The turret is the turning shoulder of a six-axis robot arm, 300 a year. Measure from its underside on the vertical axis: z up, x forward, y toward the arm. Below it sits a reducer case with a Ø260 pilot and M10 screws on Ø286. The arm's reducer (pilot Ø266, 24 M10 on Ø286) seats at y = 126, with its axis at x = 185, z = 294; its motor (pilot Ø114.3, four M12 on Ø200) seats opposite, at y = 35. The turning motor (pilot Ø110, four M8 on Ø145) stands at z = 110, with its axis at x = −78, y = −78, and drives a Ø152.5 gear at z = 22 to 46, in grease. A Ø70 cable sleeve rises on the axis through a lip seal, and a bracket for its cables' conduit reaches out toward the arm from z = 82. A stop dog hangs under the rim at radius 191. The conduit's stand takes two M8 at x = 32 and 62, y = −120, z = 82, and a cable shelf lies against y = 101 on two M8 at x = −7 and −30, z = 211. The arm carries a stop lug, set 11.5° forward of the arm's own line, 162 to 206 from its axis, 39 mm wide over its pads at radius 183 and reaching in to y = 150, which must be met just past 90° back and 135° forward of upright. Peak torques are 9,300 N·m at the arm and 4,100 N·m about the vertical.

Two reducers at right angles, a closed grease room and a path for cables make a shape that suits one sand casting. Ductile iron gives it stiffness. A low drum encloses the gear, over a Ø424 rim that carries the dog outside the reducer's flange.

From the drum a 24 mm side plate rises to the arm's reducer. The arm's torque bends this plate in its own plane, where it is some 360 mm wide. Even with a 126 mm window for the conduit's bracket, 9,300 N·m gives about 21 MPa just above the drum. Behind the plate a Ø304 hub holds reducer and motor on one axis; its 19 mm wall takes the ring of M10 threads. A buttress and a cross rib tie the hub to the drum, because the arm hangs to one side and also twists the plate.

One screw of the lower reducer is left out, where its thread would break into the room of the motor's pinion. The reducers' seats are cast with 3 mm of stock and then milled.

The part in build123d (millimetres):

```python
"""Turret. Here z counts from the foot of the pedestal below, so the brief's underside lies at z = 258; x and y are the brief's.
J1 is the vertical axis, J2 the arm's."""

import math
from collections import namedtuple
from functools import cache
from build123d import *

J2_OUT, J2_UP = 185, 552  # J2 ahead of J1 and above the foot
STOCK = 3  # machining allowance
SEAT_PLAY = 0.02  # a seat over 100 is circle-milled to the middle of H7, with the cutter's offset set by gauge
PRESS = 0.02  # a pressed seat is this much under size
LEAD_IN = 0.8
ZERO_PIN = 6
Metric = namedtuple("Metric", "pitch clear head sink")
METRIC = {3: Metric(0.5, 3.4, 5.5, 6.5), 4: Metric(0.7, 4.5, 7, 8), 5: Metric(0.8, 5.5, 8.5, 10), 6: Metric(1, 6.6, 10, 11), 8: Metric(1.25, 9, 13, 15),
          10: Metric(1.5, 11, 16, 17), 12: Metric(1.75, 13.5, 18, 20), 14: Metric(2, 15.5, 21, 24), 16: Metric(2, 17.5, 24, 26), 20: Metric(2.5, 22, 30, 36)}
PLUG_M, PLUG_PITCH, PLUG_SPOT = 14, 1.5, 20  # DIN 908 grease plugs; a 10 mm key passes their holes
SEALS = {16: (26, 7), 25: (42, 7), 38: (47, 7), 45: (55, 7), 70: (85, 8), 95: (125, 12)}  # DIN 3760 lip seals by shaft: outside, width


def polar(r, angle, centre=(0, 0)):
    return centre[0] + r * math.cos(math.radians(angle)), centre[1] + r * math.sin(math.radians(angle))


def circle_of(count, pcd, start=0, centre=(0, 0)):
    return [polar(pcd / 2, start + 360 * k / count, centre) for k in range(count)]


def three_groups(count, pcd, step, start=0, centre=(0, 0)):
    return [polar(pcd / 2, start + 120 * g + step * (k - (count - 1) / 2), centre) for g in range(3) for k in range(count)]


def corners(u, v, centre=(0, 0)):
    return [(centre[0] + a * u, centre[1] + b * v) for a, b in ((1, 1), (-1, 1), (-1, -1), (1, -1))]


def moved(points, centre, turn=0):
    return [polar(math.hypot(*p), math.degrees(math.atan2(p[1], p[0])) + turn, centre) for p in points]


Motor = namedtuple("Motor", "frame length flange pilot pcd screw shaft reach key end_screw grams name")
MOTOR_180 = Motor(180, 330, 18, 114.3, 200, 12, 35, 79, 56, 12, 28000, "AC servo motor 180 frame 5.5 kW 400 V 35 N m, 4000 rpm at most, 24 V brake 50 N m, absolute encoder, thermal protector")
MOTOR_130 = Motor(130, 330, 14, 110, 145, 8, 24, 58, 40, 8, 16000, "AC servo motor 130 frame 3 kW 400 V 14.3 N m, 4000 rpm at most, 24 V brake 20 N m, absolute encoder, thermal protector")
Reducer = namedtuple("Reducer", "flange pilot output length nose near far case_holes case_screw output_holes output_screw dowel bore ratio grams name way", defaults=(None,))
J1_GEAR = Reducer(310, 260, 224, 100, 12, 59, 83, circle_of(16, 286), 10, circle_of(12, 190, 15), 12, (95, 0), 104, 59, 38000, "hollow cycloidal reducer 310, 59 to 1, 1960 N m", (0, 72))
J2_GEAR = Reducer(304, 266, 236, 120, 24, 46, 71, circle_of(24, 286, 7.5), 10, three_groups(11, 208, 10), 10, (-85, 0), 56, 139, 44000, "cycloidal reducer 304, 139 to 1, 3724 N m", (40, 0))
DECK = 175
DOG_CIRCLE = 382
DOG_SCREW = 6
DOG_DOWEL = 13
SHEAR_PIN, SHEAR_PIN_L, SHEAR_PIN_OUT = 10, 28, 13  # hardened dowels take the blow off the dog's screws
J1_ZERO = (206, 30)
SLEEVE_D = 70
RIM_R, RIM_UNDER, RIM_TOP = 212, DECK + J1_GEAR.far, 281
DRUM_R, DRUM_TOP, CHAMBER_TOP = 185, 333, 312
J1_MODULE, J1_TEETH, J1_PINION_TEETH = 2.5, 59, 29
J1_MOTOR_WAY, J1_MOTOR_FACE = 225, 368
J1_MOTOR_AT = polar(J1_MODULE * (J1_TEETH + J1_PINION_TEETH) / 2, J1_MOTOR_WAY)
J1_GEAR_AT = 280
SEAL_OD, SEAL_W = SEALS[SLEEVE_D]
J1_PLUGS, J1_PLUG_SEAT = [(75, -55), (-104, 28)], 334  # grease in and out
J2_AT = (J2_OUT, J2_UP)
SAIL_Y, SAIL_T = 125, 24  # the side plate that carries J2
SAIL_EDGE = [(J2_OUT, J2_UP + 153), (125, 704), (70, 692), (-2, 658), (-69, 603), (-115, 538), (-149, 467), (-165, 399), (-170, 320)]
SAIL_FRONT = [(125, 284), (171, 314), (228, 368), (275, 440)]
HUB_R, J2_MOTOR_FACE = 152, 35
WINDOW_X, WINDOW_W, WINDOW_TOP = -23, 126, 447
SAIL_HOLES = [(-7, 469), (-30, 469)]
LUG_R, LUG, LUG_TOP, LUG_WAYS = 183, 38, 172, (181, -69)  # J2 stops
J2_ZERO = (163, 35)  # the zero pin's hole in the side plate: radius about J2, and angle back from upright
PAD_X, PAD_Y, PAD_Z = 70, 208, 270  # pads for lifting gear on the rim
BRACKET_Z = 340
BRACKET_SCREWS, STAND_SCREWS = [(-66, 62), (-36, 62)], [(32, -120), (62, -120)]
J2_SEAT = SAIL_Y + 1
WAYS = {"+X": (1, 0, 0), "-X": (-1, 0, 0), "+Y": (0, 1, 0), "-Y": (0, -1, 0), "+Z": (0, 0, 1), "-Z": (0, 0, -1)}


def point(way, level, at=(0, 0)):
    """A point on a face that looks along way; at holds the other two of x, y, z."""
    xyz = list(at)
    xyz.insert("XYZ".index(way[1]), level)
    return Vector(*xyz)


def plane(way, level=0, at=(0, 0)):
    return Plane(point(way, level, at), x_dir=(0, 1, 0) if way[1] == "X" else (1, 0, 0), z_dir=WAYS[way])


def spot(way, level=0, at=(0, 0)):
    return plane(way, level, at).location


def across(axis, level):
    """A sketch plane square to an axis, whose two directions are the other two of x, y, z."""
    return plane({"X": "+X", "Y": "-Y", "Z": "+Z"}[axis], level)


def polygon(points):
    """An outline through points; a third number rounds that corner."""
    with BuildSketch() as shape:
        Polygon(*[p[:2] for p in points], align=None)
        for p in points:
            if len(p) > 2 and p[2]:
                fillet(shape.vertices().sort_by_distance((*p[:2], 0))[0], p[2])
    face = shape.face()
    return face if face.normal_at().Z > 0 else -face


def oblong(u0, u1, v0, v1, r):
    return polygon([(u0, v0, r), (u1, v0, r), (u1, v1, r), (u0, v1, r)])


def disc(r, at=(0, 0)):
    return Face(Wire.make_circle(r, plane("+Z", 0, at)))


def spin(section, axis="Z", at=(0, 0), mode=Mode.ADD):
    """Revolves a section (radius, place along the axis)."""
    on = plane("+" + axis, 0, at)
    revolve(Plane(on.origin, x_dir=on.x_dir, z_dir=-on.y_dir) * polygon(section), Axis(on.origin, on.z_dir), mode=mode)


def prism(outline, axis, start, end, mode=Mode.ADD):
    extrude(across(axis, start) * outline, amount=end - start, dir=WAYS["+" + axis], mode=mode)


def rod(d, axis, start, end, at=(0, 0), mode=Mode.ADD):
    prism(disc(d / 2, at), axis, start, end, mode)


def tapered(outline, axis, levels, mode=Mode.ADD):
    """Lofts outline(inset) through levels (place along the axis, inset)."""
    loft([across(axis, level) * outline(inset) for level, inset in levels], ruled=True, mode=mode)


Facing = namedtuple("Facing", "way level at size inner over", defaults=(0, STOCK + 1))  # size: a diameter, or (length, width)
Seat = namedtuple("Seat", "way level at d depth cored fit", defaults=(0, True))  # fit: with a lead-in (or that share of one), and bored to H7 up to 100
Tapped = namedtuple("Tapped", "way level points m depth through pitch", defaults=(False, None))  # coarse, unless a pitch is given
Drilled = namedtuple("Drilled", "way level points d depth")
Sunk = namedtuple("Sunk", "way level points d depth")  # a counterbore or spot face
Pointed = namedtuple("Pointed", "way level points d depth")  # blind, and ends in the point of a 118 degree drill
Reamed = namedtuple("Reamed", "way level points d depth")
Notch = namedtuple("Notch", "way level start end width depth")  # one pass of an end mill
DowelSlot = namedtuple("DowelSlot", Notch._fields)  # milled to its width, which is set by gauge
Shoulder = namedtuple("Shoulder", "way level at inner outer over")  # a flat ring, cut round something that stands; over: the stock on it
POINT = math.tan(math.radians(20))  # of a 140 degree drill


def tap_drill(m, pitch=None):
    return round(m - (pitch or METRIC[m].pitch) + 0.001, 1)


def drilled_depth(hole):
    return hole.depth + (2 if isinstance(hole, Reamed) else 2.5 * METRIC[hole.m].pitch)


def cutter_of(f):
    """The room that a feature takes out, about the z axis."""
    if isinstance(f, Facing):
        section = [(0, 0), (f.size / 2, 0), (f.size / 2, f.over), (0, f.over)]
    elif isinstance(f, Shoulder):
        section = [(f.inner / 2, 0), (f.outer / 2, 0), (f.outer / 2, f.over), (f.inner / 2, f.over)]
    elif isinstance(f, Seat):
        r, c = f.d / 2, LEAD_IN * f.fit
        section = [(0, -f.depth), (r, -f.depth), *([(r, -c)] if c else []), (r + c, 0), (0, 0)]
    elif isinstance(f, Tapped) and not f.through or isinstance(f, Reamed):
        r, core = (f.d / 2, f.d / 2 - 0.1) if isinstance(f, Reamed) else (f.m / 2, tap_drill(f.m) / 2)
        section = [(0, -drilled_depth(f) - core * POINT), (core, -drilled_depth(f)), (core, -f.depth), (r, -f.depth), (r, 0), (0, 0)]
    else:
        r = f.m / 2 if isinstance(f, Tapped) else f.d / 2
        section = [(0, -f.depth - 0.6 * r * isinstance(f, Pointed)), (r, -f.depth), (r, 0), (0, 0)]
    with BuildPart() as cutter:
        spin(section)
    return cutter.part


def machine(features):
    for f in features:
        if isinstance(f, Facing) and isinstance(f.size, tuple):
            extrude(plane(f.way, f.level, f.at) * oblong(-f.size[0] / 2, f.size[0] / 2, -f.size[1] / 2, f.size[1] / 2, 0), amount=f.over, mode=Mode.SUBTRACT)
            continue
        if isinstance(f, (Notch, DowelSlot)):
            a, b = point(f.way, f.level, f.start), point(f.way, f.level, f.end)
            extrude(Plane((a + b) / 2, x_dir=b - a, z_dir=WAYS[f.way]) * slot((b - a).length + f.width, f.width), amount=-f.depth, mode=Mode.SUBTRACT)
            continue
        cutter = cutter_of(f)
        with Locations(*[spot(f.way, f.level, p) for p in ([f.at] if isinstance(f, (Facing, Shoulder, Seat)) else f.points)]):
            add(cutter, mode=Mode.SUBTRACT)


def grease_port(way, skin, seat, points, wall):
    """A spot face from the cast skin down to seat, and a thread through the wall under it."""
    return [Sunk(way, skin, points, PLUG_SPOT, skin - seat), Tapped(way, seat, points, PLUG_M, wall, True, PLUG_PITCH)]


def motor_holes(motor, centre, turn=0):
    return circle_of(4, motor.pcd, 45 + turn, centre)


def slot(length, width, at=(0, 0)):
    with BuildSketch() as shape:
        with Locations(at):
            SlotOverall(length, width)
    return shape.face()


def sail_outline(inset):
    edge = [(x + inset * (J2_OUT - x) / 350, z - inset * (z - 320) / 385) for x, z in SAIL_EDGE]
    front = [(x - inset * 0.7, z + inset * 0.7) for x, z in SAIL_FRONT]
    with BuildSketch() as shape:
        with BuildLine():
            Spline(*edge)
            Polyline(edge[-1], (-100, 300), *front, J2_AT, edge[0])
        make_face()
    return shape.face()


@cache
def sail():
    """The side plate: flat at the hub, bent in toward the drum at the back."""
    with BuildPart() as plate:
        tapered(sail_outline, "Y", [(30, 0), (SAIL_Y + 1, 2.5)])
        plan = [(320, SAIL_Y), (-105, SAIL_Y, 130), (-184, 58), (-168, 40), (-96, SAIL_Y - SAIL_T, 106), (320, SAIL_Y - SAIL_T)]
        prism(polygon(plan), "Z", 270, 720, Mode.INTERSECT)
        window = lambda i: polygon([(WINDOW_X + s * (WINDOW_W / 2 - i), z, r - i) for s, z, r in ((-1, 300 + i, 10), (1, 300 + i, 10), (1, WINDOW_TOP - i, 58), (-1, WINDOW_TOP - i, 58))])
        tapered(window, "Y", [(80, 2), (SAIL_Y + 2, 0)], Mode.SUBTRACT)
    return plate.part


def turret_room():
    """The chamber of the J1 gears."""
    with BuildPart() as room:
        r = J1_GEAR.pilot / 2 - STOCK
        spin([(0, RIM_UNDER - STOCK), (r, RIM_UNDER - STOCK), (r, CHAMBER_TOP, 12), (35, CHAMBER_TOP), (35, J1_MOTOR_FACE + STOCK), (0, J1_MOTOR_FACE + STOCK)])
        spin([(0, J1_GEAR_AT - 4), (45, J1_GEAR_AT - 4, 3), (45, J1_MOTOR_FACE + STOCK), (0, J1_MOTOR_FACE + STOCK)], at=J1_MOTOR_AT)
    return room.part


@cache
def turret_body():
    with BuildPart() as body:
        under = RIM_UNDER - STOCK
        spin([(0, under), (RIM_R, under), (RIM_R, RIM_TOP, 3), (DRUM_R + 1, RIM_TOP + 5, 6), (DRUM_R - 2, DRUM_TOP, 7), (0, DRUM_TOP + 6)])
        add(sail())
        r, m = J2_GEAR.pilot / 2 - STOCK, MOTOR_180.pilot / 2 - STOCK
        spin([(m, J2_MOTOR_FACE - STOCK), (126, J2_MOTOR_FACE - STOCK), (HUB_R + 3, 62, 20), (HUB_R, SAIL_Y + STOCK), (r, SAIL_Y + STOCK), (r, 68, 8), (m, 68)], "Y", J2_AT)
        prism(polygon([(60, 300), (160, 300), (250, 425), (130, 425), (60, 470)]), "Y", 86, SAIL_Y - SAIL_T + 2)  # buttress
        prism(polygon([(104, 325), (104, 440), (50, 440), (-95, 330)]), "X", 108, 136)  # the rib from the hub across the drum
        for way in LUG_WAYS:
            block = lambda start, root, end, half: polygon(moved([(start, -root), (end, -half), (end, half), (start, root)], J2_AT, way))
            end = LUG_R + LUG / 2
            loft([across("Y", y) * block(HUB_R - 16, *sizes) for y, sizes in ((56, (42, HUB_R - 2, 36)), (90, (41, end + 2, LUG / 2 + 2)), (SAIL_Y - 2, (40, end + 1.3, LUG / 2 + 1.3)))], ruled=True)  # gusset
            tapered(lambda i: block(LUG_R - LUG / 2 + i, LUG / 2 - i, end - i, LUG / 2 - i), "Y", [(SAIL_Y - 8, -1), (LUG_TOP + STOCK, 0.4)])
        spin([(0, 69), (r, 69), (r + 1, SAIL_Y + 9), (0, SAIL_Y + 9)], "Y", J2_AT, Mode.SUBTRACT)
        prism(oblong(-68, 68, -68, 68, 24).rotate(Axis.Z, J1_MOTOR_WAY).translate((*J1_MOTOR_AT, 0)), "Z", DRUM_TOP - 10, J1_MOTOR_FACE + STOCK)
        rod(SEAL_OD + 17, "Z", DRUM_TOP - 10, J1_MOTOR_FACE + STOCK)
        for (x0, y), (x1, _) in (BRACKET_SCREWS, STAND_SCREWS):
            prism(oblong(x0 - 14, x1 + 14, y - 13, y + 13, 8), "Z", DRUM_TOP - 5, BRACKET_Z + STOCK)
        for x, s in corners(PAD_X, 1):
            tapered(lambda i: oblong(x - 19 + i, x + 19 - i, RIM_UNDER + 1 + i, RIM_TOP + 3 - i, 4), "Y", [(s * 160, 0), (s * (PAD_Y + STOCK), 1.2)])
    return body.part


J1_CASE_SCREWS = moved(J1_GEAR.case_holes[1:], (0, 0), J1_MOTOR_WAY)  # none under the pinion
J2_CASE_SCREWS = moved(J2_GEAR.case_holes, J2_AT)
RIM_HOLES = circle_of(4, 396, 45)  # for the fixture; they lie inside the circle of the zero pin
DOG_SCREWS, DOG_DOWELS = ([polar(DOG_CIRCLE / 2, s * angle) for s in (1, -1)] for angle in (DOG_SCREW, DOG_DOWEL))
TURRET_DOWEL_HOLES = Pointed("-Z", RIM_UNDER, DOG_DOWELS, SHEAR_PIN - PRESS, SHEAR_PIN_L - SHEAR_PIN_OUT + 2)  # drilled and reamed through the dog, which is screwed on for it
J2_MOTOR_SEAT = Seat("-Y", J2_MOTOR_FACE, J2_AT, MOTOR_180.pilot + SEAT_PLAY, 33, MOTOR_180.pilot - 2 * STOCK)
TURRET_CUTS = [
    Facing("-Z", RIM_UNDER, (0, 0), 2 * RIM_R + 12, J1_GEAR.pilot - 10),
    Seat("-Z", RIM_UNDER, (0, 0), J1_GEAR.pilot + SEAT_PLAY, 17, J1_GEAR.pilot - 2 * STOCK),
    Tapped("-Z", RIM_UNDER, J1_CASE_SCREWS, 10, 19),
    Tapped("-Z", RIM_UNDER, DOG_SCREWS, 10, 18.5),
    Drilled("-Z", RIM_UNDER, RIM_HOLES, 8, RIM_TOP + 5 - RIM_UNDER),
    Reamed("-Z", RIM_UNDER, [polar(J1_ZERO[0], J1_ZERO[1] - 180)], ZERO_PIN, RIM_TOP + 3 - RIM_UNDER),
    Facing("+Z", J1_MOTOR_FACE, J1_MOTOR_AT, 182, 80),
    Facing("+Z", J1_MOTOR_FACE, (0, 0), 104, 54),
    Seat("+Z", J1_MOTOR_FACE, J1_MOTOR_AT, MOTOR_130.pilot + SEAT_PLAY, 5, 90),
    Seat("+Z", J1_MOTOR_FACE, (0, 0), SEAL_OD, SEAL_W, 70),
    Seat("+Z", J1_MOTOR_FACE - SEAL_W, (0, 0), 76, J1_MOTOR_FACE - SEAL_W - CHAMBER_TOP, 70, False),
    Tapped("+Z", J1_MOTOR_FACE, motor_holes(MOTOR_130, J1_MOTOR_AT, J1_MOTOR_WAY), 8, 18),
    *[Facing("+Z", BRACKET_Z, ((x0 + x1) / 2, y), (60, 28)) for (x0, y), (x1, _) in (BRACKET_SCREWS, STAND_SCREWS)],
    Tapped("+Z", BRACKET_Z, BRACKET_SCREWS + STAND_SCREWS, 8, 18),
    *grease_port("+Z", J1_PLUG_SEAT + 3, J1_PLUG_SEAT, J1_PLUGS, J1_PLUG_SEAT - CHAMBER_TOP),
    Facing("+Y", J2_SEAT, J2_AT, 2 * HUB_R + 6, J2_GEAR.pilot - 10),
    Seat("+Y", J2_SEAT, J2_AT, J2_GEAR.pilot + SEAT_PLAY, 52, J2_GEAR.pilot - 2 * STOCK),
    Tapped("+Y", J2_SEAT, J2_CASE_SCREWS, 10, 23),
    *[Facing("+Y", LUG_TOP, polar(LUG_R, way, J2_AT), 60) for way in LUG_WAYS],
    Tapped("+Y", SAIL_Y, SAIL_HOLES, 8, SAIL_T, True),
    Reamed("+Y", SAIL_Y, [polar(J2_ZERO[0], 90 + J2_ZERO[1], J2_AT)], ZERO_PIN, SAIL_T + 1),
    Facing("-Y", J2_MOTOR_FACE, J2_AT, 258, 100),
    J2_MOTOR_SEAT,
    Tapped("-Y", J2_MOTOR_FACE, motor_holes(MOTOR_180, J2_AT), 12, 22),
    *[Facing(way, s * PAD_Y, (x, PAD_Z), 50) for way, s in (("+Y", 1), ("-Y", -1)) for x in (PAD_X, -PAD_X)],
    *[Tapped(way, s * PAD_Y, [(PAD_X, PAD_Z), (-PAD_X, PAD_Z)], 10, 18) for way, s in (("+Y", 1), ("-Y", -1))],
]

with BuildPart() as turret:
    add(turret_body())
    add(turret_room(), mode=Mode.SUBTRACT)
    machine([*TURRET_CUTS, TURRET_DOWEL_HOLES])

result = turret.part
```
